This is the upper of two parallel plates, 49 mm apart, that hold a spraying drone's four arms, which lie at 45° to its nose. Measured from the craft's centre, each arm has clamps at 105 and 180 mm, with M4 screws 24.5 mm to either side of its axis; an M4 key screw on the axis at 105 mm; and a web with M4 screws at 114.5 and 170.5 mm, 24.5 mm off the axis on the side facing nose or tail, while four spacers take M3 screws at 112 mm, straight ahead, behind and to each side. At full thrust each arm pushes inward on the plate with 1.8 kN; a power board 163 mm across its corners lies below and must stay reachable, three 48 × 34 mm modules sit over the arms at 146 mm, the canopy leaves 160 mm to each side, and 1,000 are needed a year.

The plate works in its own plane, so I make it a flat ring with four lobes, laser cut from 1.9 mm 7075-T6 and anodised.

A 176 mm opening clears the whole power board, so its plugs can be reached with the frame closed. The ring is narrowest at the spacers: 122 − 88 = 34 mm, less a 3.4 mm hole. With all four arms pushing, each of those sections carries 1.8 kN × cos 45° = 1.3 kN over 30.6 × 1.9 = 58 mm², or 22 MPa on average. That is low for this alloy, even with some bending of the ring on top.

The lobes follow the arms out to 187 mm, just past the outer clamps, and leave about 4 mm of metal outside the last screw holes. Between the lobes the edge steps in to 122 mm, since nothing is fastened farther out there. The modules sit on the lobes between the rows of screws. Clearance holes are 4.5 mm for M4 and 3.4 mm for M3.

The part in OpenSCAD (millimetres):

```openscad
// Top plate.

$fn = 96;

ARM_ANGLES = [-45, 45, 135, 225];  // front right, front left, rear left, rear right
SIDES = [1, -1];
CORNERS = [[1, -1], [1, 1], [-1, 1], [-1, -1]];  // in the order of the arms
CLEAR_3 = 3.4;
CLEAR_4 = 4.5;
PLATE_T = 1.9;
TOP_PLATE = [[122, 72], [154, 110], [110, 154], [72, 122]];
PLATE_CORNER = 8;
TOP_OPENING = 176;
CLAMP_RS = [105, 180];
CLAMP_BOLT_Y = 24.5;
WEB_SCREW_X = 28;
SPACER_R = 112;
eps = 0.1;

ROOT_R = (CLAMP_RS[0] + CLAMP_RS[1]) / 2;

// A closed outline from its first quarter.
function all_quarters(points) =
    let (half = concat(points, [for (i = [len(points) - 1 : -1 : 0]) [-points[i][0], points[i][1]]]))
    concat(half, -half);

// A polygon with rounded corners, inner and outer.
module outline(points, radius) {
    offset(r = radius)
        offset(r = -2 * radius)
            offset(delta = radius)
                polygon(points);
}

module hole(d) {
    translate([0, 0, -eps])
        cylinder(d = d, h = PLATE_T + 2 * eps);
}

// Y toward the craft's left or right flank; the web lies on the arm's other side, facing nose or tail
module at_roots() {
    for (i = [0 : len(ARM_ANGLES) - 1])
        rotate(ARM_ANGLES[i])
            translate([ROOT_R, 0, 0])
                rotate(90 - 90 * CORNERS[i][0] * CORNERS[i][1])
                    children();
}

module root_holes() {
    at_roots() {
        // pinch and back bolts
        for (r = CLAMP_RS, side = SIDES)
            translate([r - ROOT_R, side * CLAMP_BOLT_Y, 0])
                hole(CLEAR_4);
        // web screws
        for (side = SIDES)
            translate([side * WEB_SCREW_X, -CLAMP_BOLT_Y, 0])
                hole(CLEAR_4);
    }
    // keys
    for (angle = ARM_ANGLES)
        rotate(angle)
            translate([CLAMP_RS[0], 0, 0])
                hole(CLEAR_4);
}

module spacer_holes() {
    for (angle = [0 : 90 : 270])
        rotate(angle)
            translate([SPACER_R, 0, 0])
                hole(CLEAR_3);
}

difference() {
    linear_extrude(PLATE_T)
        outline(all_quarters(TOP_PLATE), PLATE_CORNER);
    spacer_holes();
    root_holes();
    hole(TOP_OPENING, $fn = 360);
}
```
